In the fork that carries a ride pod, each slanted run has two equal sides, 44 mm apart. From a side's middle, each end meets a block 180 mm high: six M8 screws stand 28 mm apart in a column 223 mm out, with three 10 mm pins at heights of 0 and ±56 mm. Along the top and bottom, 76 mm from the centre line, bars between the sides take M8 screws at 0 and ±98 mm and 10 mm pins at ±49 and ±160 mm. Three spacers with M8 screws sit on the centre line, at 0 and ±98 mm. Each side bends in its own plane with 0.65 kN m, twice that in a hard jerk. The fork swings, so weight counts, and it is in full view of the guests. 48 sides a year.

A flat plate with everything cut in one pass suits 48 a year, so this is laser-cut 8 mm 6061-T6, 474 × 180 mm. Every hole comes from the same cut, which keeps the pins in line with the blocks and bars.

The openings take out metal where bending needs little of it. What stays is a 28 mm strip along each edge, 26 mm posts at the outer spacers and 22 mm diagonals. The long middle bay gets a cross, whose centre carries a spacer; the short end bays get one diagonal each.

The edge strips do the work: 0.65 kN m over 152 mm is 4.3 kN. At a 10 mm pin, (28 − 10) × 8 = 144 mm² remains, so 30 MPa, or 60 MPa in a jerk, without counting the bars. Corners are rounded to 4 mm to ease the stress there.

The model, in build123d:

```python
"""Slant truss."""

import math
from functools import cache
from build123d import *

TRUSS_T = 8
FORK_H = 180
FORK_CUT = 355
COLUMN = [28 * k - 70 for k in range(6)]  # a row of six screws
COLUMN_SHORT = 28
COLUMN_EDGE = 14
FORK_PIN, PIN_ROW = 10, (-56, 0, 56)  # spring pins between the screws take the shear
CHORD, STRUT = 28, 22
SLANT_COLUMN = FORK_CUT / math.sqrt(2) - COLUMN_SHORT
SPACER_Z = 76
SLANT_POST = 98
SLANT_SPACERS = [(x, 0) for x in (-SLANT_POST, 0, SLANT_POST)]
CHORD_SCREWS, CHORD_PINS = SLANT_SPACERS, [(x, 0) for x in (-160, -49, 49, 160)]
CLEAR = {3: 3.4, 4: 4.5, 5: 5.5, 6: 6.6, 8: 9, 10: 11, 12: 13.5, 16: 17.5}
CUT = Mode.SUBTRACT
SIDES = (1, -1)


def holes(points, d):
    with Locations(*points):
        Circle(d / 2, mode=CUT)


def truss_bay(x0, x1, *struts):
    """The openings of one bay; each strut rises (1) or falls (-1) along x."""
    half, w = FORK_H / 2 - CHORD, x1 - x0
    with BuildSketch() as bay:
        with Locations(((x0 + x1) / 2, 0)):
            Rectangle(w, 2 * half)
            for way in struts:
                Rectangle(2 * FORK_H, STRUT, rotation=way * math.degrees(math.atan2(2 * half + STRUT, w)), mode=CUT)
        fillet(bay.vertices(), 4)
    return bay.sketch


def both_chords(points):
    return [(x, s * SPACER_Z) for s in SIDES for x, _ in points]


@cache
def make_slant_truss():
    with BuildPart() as truss:
        with BuildSketch():
            Rectangle(2 * (SLANT_COLUMN + COLUMN_EDGE), FORK_H)
            add(truss_bay(18 - SLANT_COLUMN, -SLANT_POST - 13, 1), mode=CUT)
            add(truss_bay(13 - SLANT_POST, SLANT_POST - 13, 1, -1), mode=CUT)
            add(truss_bay(SLANT_POST + 13, SLANT_COLUMN - 18, 1), mode=CUT)
            holes(SLANT_SPACERS + both_chords(CHORD_SCREWS) + [(s * SLANT_COLUMN, z) for s in SIDES for z in COLUMN], CLEAR[8])
            holes(both_chords(CHORD_PINS) + [(s * SLANT_COLUMN, z) for s in SIDES for z in PIN_ROW], FORK_PIN)
        extrude(amount=TRUSS_T)
    return truss.part


result = make_slant_truss()
```
